Two spray guns hang on a 15 mm bar that tilts under a vertical slide, and this part carries the bar. Datum is the centre of the slide's lower face, 48 mm wide and 68 mm deep, with M5 threads 13 mm deep at ±7 mm across and ±27 mm front to back. The bar runs left to right, 33 mm below. A round cap, 48 mm across, closes the right side round the bar with four M3 screws on a 39 mm circle, at 45°. Each gun weighs 1.5 kg and sits 375 mm out. A belt pulley 42.5 mm to the left pulls the bar up with about 630 N. The bar may tilt 95° each way: a finger on it, 10 mm wide with its tip at radius 27 mm, points up when the guns hang, and turns in the space 25 to 33 mm left of the datum. It has to be stopped there against 12 Nm. Paint mist surrounds it all; 60 a year.

The belt pulls outside the support, so the bearings should stand well apart. Two sealed 6002 bearings with their centres 45 mm apart share the pull as 630 × 72 / 45 = 1,010 N on the left one and 380 N on the right, which is light for them.

The block is milled from 6061-T6 and anodised, 58 × 68 × 57 mm. Both bearings sit in one 32 mm bore cut from the right, so they line up; a 4 mm lip with a 27 mm hole keeps them in on the left, a 36 mm sleeve holds them apart, and the cap shuts them in on the right. Below the bore 8 mm of wall remain.

Four M5 screws pass up through the full height, heads sunk 8 mm. On the left face two M6 screws act as stops. At radius 24 mm and 119.6° from upright, their 10 mm heads meet the finger at 95°, 22 mm from the bar's axis, with 12 / 0.022 = 550 N. Their core holes end only 1.4 mm from the M5 holes, a thin wall to watch in drilling.

The part in build123d (millimetres):

```python
"""Foot block. The gun bar passes it in two 6002 bearings.
z = 0 is its underside, 57 mm below the datum; x runs to the right and y to the back."""

import math
from build123d import *

X = Vector(1, 0, 0)
Z = Vector(0, 0, 1)
CUT = Mode.SUBTRACT
PITCH = {3: 0.5, 4: 0.7, 5: 0.8, 6: 1, 8: 1.25, 10: 1.5, 12: 1.75}
CORE = {3: 2.5, 4: 3.3, 5: 4.2, 6: 5, 8: 6.8, 10: 8.5, 12: 10.2}
CLEAR = {3: 3.4, 4: 4.5, 5: 5.5, 6: 6.6, 8: 9, 10: 11}
SINK = {3: 6.5, 4: 8, 5: 9.5, 6: 11}
CAP_HEAD = {3: 5.5, 4: 7, 5: 8.5, 6: 10, 8: 13, 10: 16}
BEARINGS = {6000: (10, 26, 8, 15.1), 7001: (12, 28, 8, 17.1), 6002: (15, 32, 9, 20.4), 6204: (20, 47, 14, 28.6)}  # bore, outside, width, inner ring
LEAD_IN = 0.5
Z_DEEP = 68
Z_BOTTOM = 1318
Z_TIES = (7, 27)
END_BLOCK_H = 23
BAR_Z = 1262
TILT_RANGE = (-95, 95)
FOOT_BLOCK_X = (-24, 34)
FOOT_BLOCK_H = 57
FOOT_LIP = 4
BAR_CAP_CIRCLE = 39
FOOT_BLOCK_Z = Z_BOTTOM - END_BLOCK_H - FOOT_BLOCK_H
STOP_FINGER = (27, 10, 8)
TILT_STOP_R = 24


def pm(a):
    return (-a, a)


def grid(xs, ys, zs):
    """Every point that these coordinates give; each is a number or several."""
    xs, ys, zs = (v if isinstance(v, (tuple, list)) else (v,) for v in (xs, ys, zs))
    return [(x, y, z) for x in xs for y in ys for z in zs]


def ring(circle, count, z, start=0):
    """Points on a bolt circle about the z axis."""
    turns = [math.radians(start + k * 360 / count) for k in range(count)]
    return [(circle / 2 * math.cos(t), circle / 2 * math.sin(t), z) for t in turns]


def at(point, z=Z, x=None):
    """A place at the point, with its z axis, and its x axis if that matters."""
    return Plane(point, x_dir=x, z_dir=z).location


def slab(xs, ys, zs, mode=Mode.ADD):
    """A block between these coordinates."""
    with Locations((sum(xs) / 2, sum(ys) / 2, sum(zs) / 2)):
        Box(abs(xs[1] - xs[0]), abs(ys[1] - ys[0]), abs(zs[1] - zs[0]), mode=mode)


def rods(points, way, d, length, mode=Mode.ADD):
    """Cylinders that run from the points along the way."""
    with Locations(*[at(p, way) for p in points]):
        Cylinder(d / 2, length, align=(Align.CENTER, Align.CENTER, Align.MIN), mode=mode)


def drill(points, out, d, depth):
    """Holes into a face that looks along out."""
    rods(points, -out, d, depth, CUT)


def counterbore(points, out, m, depth, sunk):
    drill(points, out, CLEAR[m], depth)
    drill(points, out, SINK[m], sunk)


def tap(points, out, m, depth):
    """Blind threads; the core hole goes three pitches further."""
    drill(points, out, m, depth)
    drill(points, out, CORE[m], depth + 3 * PITCH[m])


def seat(point, out, d, depth):
    """A bore that fits, with its lead-in."""
    drill([point], out, d, depth)
    with Locations(at(point, -out)):
        Cone(d / 2 + LEAD_IN, d / 2, LEAD_IN, align=(Align.CENTER, Align.CENTER, Align.MIN), mode=CUT)


def z_ties(z):
    return grid(pm(Z_TIES[0]), pm(Z_TIES[1]), z)


def bar_cap_screws(x, z):
    return [(x, y, z + up) for y, up, _ in ring(BAR_CAP_CIRCLE, 4, 0, 45)]


def tilt_stops(x, z):
    """The two screws whose heads the stop finger meets."""
    angle = math.radians(TILT_RANGE[1]) + math.asin((STOP_FINGER[1] + CAP_HEAD[6]) / 2 / TILT_STOP_R)
    return grid(x, pm(TILT_STOP_R * math.sin(angle)), z + TILT_STOP_R * math.cos(angle))


(left, right), up = FOOT_BLOCK_X, BAR_Z - FOOT_BLOCK_Z
with BuildPart() as block:
    slab(FOOT_BLOCK_X, pm(Z_DEEP / 2), (0, FOOT_BLOCK_H))
    seat((right, 0, up), X, BEARINGS[6002][1], right - left - FOOT_LIP)
    drill([(right, 0, up)], X, 27, right - left)
    counterbore(z_ties(0), -Z, 5, FOOT_BLOCK_H, 8)
    tap(bar_cap_screws(right, up), X, 3, 8)
    tap(tilt_stops(left, up), -X, 6, 12)

result = block.part
```
